- The soft face of a relief valve that opens at about 5 bar and must reseat gas-tight.
- Seat: the sharp edge of a 5 mm hole through a 1.2 mm floor. Datum is the floor's upper face.
- Carrier: a brass plug above it, 7.3 mm across at its end, with a socket 5.8 mm across and 1.5 mm deep. With the valve shut, the plug's end is 0.8 mm above the datum.
- A 10 N spring closes it; the plug lifts 2 mm.
- Fully lifted, the gap should pass about as much as the 5 mm hole.
- Argon or CO2, -10 to 50 °C.
- 10,000 a year.

To reseat on a sharp edge without being lapped, the face must be rubber. I use NBR, compression moulded and parted at the back face, so no flash line crosses the sealing cone.

The pad is 6 mm across and 3 mm long. Half of it sits in the 5.8 mm socket, where 0.2 mm of squeeze holds it. The front millimetre is a 45° cone from 6 down to 4 mm. It enters the hole and centres itself, where a flat pad would rely on the plug's guide. Shut, it bites 0.2 mm into the edge, with 10 N spread over 15.7 mm of it.

Lifted 2 mm, the tip stands 1.3 mm above the edge. The slanted gap is 1.39 mm on a mean diameter of 4.5 mm, or 19.7 mm², which matches the hole's 19.6 mm².

The part in OpenSCAD (millimetres):

```openscad
// Relief pad. z = 0 at its tip, 0.7 mm below the floor's upper face when shut; z runs up toward the plug.

$fn = 96;

PAD_D = 6;
PAD_TIP_D = 4;
PAD_L = 3;

cone = (PAD_D - PAD_TIP_D) / 2;

rotate_extrude()
    polygon([
        [0, 0],
        [PAD_TIP_D / 2, 0],
        [PAD_D / 2, cone],
        [PAD_D / 2, PAD_L],
        [0, PAD_L]
    ]);
```
